- A guard for the side and end of a quadcopter arm's tip: it should meet an obstacle beyond the tip before the motor does.
- It lies on the side of a 25 mm square tube that ends 36 mm beyond the motor's axis. Datum: that axis, at the tube's mid-height.
- M3 cross bolts: 31 mm outward, 26 and 51 mm inward.
- Round motor seats, 40 mm across and 2.5 mm thick, lie on the tube's top and bottom and stick out past its sides. The guard mustn't take any of the motor's clamping.
- The motor is 70 mm across; its turning ring starts 23.5 mm above mid-height.
- Knocks only, no flight load. Outdoors, 2,400 a year, as light as possible.

Since no flight load passes through it, the guard can be light and replaceable: 2.5 mm phenolic laminate, routed from sheet.

It runs from 69 mm inward to 42 mm outward. The rounded end therefore stands 7 mm beyond the motor's rim and 6 mm beyond the tube. There it flares from 30 to 37 mm high for a broader bumper, and its top still lies 5 mm under the turning ring.

A 35 mm notch in each long edge clears the seats. Its floor lies 12.2 mm from mid-height and the seat's face 12.5 mm, so a 0.3 mm gap keeps the guard out of the motor's clamp. The notches' inner corners have a 1.2 mm radius, which a 2 mm cutter can follow. Three 3.2 mm holes take the bolts.

CAD program (build123d, mm):

```python
"""Tip cheek. It lies flat: x runs outward from the motor's axis, y up from the tube's mid-height."""

from build123d import *

SHEET = 2.5
M3_CLEAR = 3.2
TUBE = 25
CHEEK_OUT = TUBE / 2 + SHEET  # from an arm's axis to the outside of its cheeks and seats
TIP_BOLTS = (-51, -26)
END_BOLT = 31
TIP_CHEEK_IN, TIP_CHEEK_END, TIP_FLARE, TIP_FLARE_FROM, TIP_FLARE_TO, TIP_HORN = -69, 42, 18.5, 30, 35, 38.5
SEAT_NOTCH = 17.5
CHEEK_PLAY = 0.3  # the tip cheeks stand back from the seats, so that the motor's screws clamp the tube
INSIDE_R = 1.2


def rounded(points, radii):
    """A face through the points, each corner with its radius."""
    radii = radii if isinstance(radii, list) else [radii] * len(points)
    with BuildSketch(mode=Mode.PRIVATE) as shape:
        Polygon(*points, align=None)
        for point, radius in zip(points, radii):
            if radius:
                fillet(shape.vertices().sort_by_distance((*point, 0))[0], radius)
    face = shape.sketch.face()
    return face if face.normal_at().Z > 0 else -face


floor = TUBE / 2 - CHEEK_PLAY
edge = [(TIP_CHEEK_IN, CHEEK_OUT), (-SEAT_NOTCH, CHEEK_OUT), (-SEAT_NOTCH, floor), (SEAT_NOTCH, floor), (SEAT_NOTCH, CHEEK_OUT),
        (TIP_FLARE_FROM, CHEEK_OUT), (TIP_FLARE_TO, TIP_FLARE), (TIP_HORN, TIP_FLARE)]
radii = [4, 0.8, INSIDE_R, INSIDE_R, 0.8, 6, 2, 0]
with BuildPart() as cheek:
    with BuildSketch():
        add(rounded([(x, -y) for x, y in edge] + edge[::-1], radii + radii[::-1]))
        with BuildLine():
            bumper = ThreePointArc((TIP_HORN, -TIP_FLARE), (TIP_CHEEK_END, 0), (TIP_HORN, TIP_FLARE))
            Line(bumper @ 1, bumper @ 0)
        make_face()
        with Locations(*[(s, 0) for s in (*TIP_BOLTS, END_BOLT)]):
            Circle(M3_CLEAR / 2, mode=Mode.SUBTRACT)
    extrude(amount=SHEET)

result = cheek.part
```
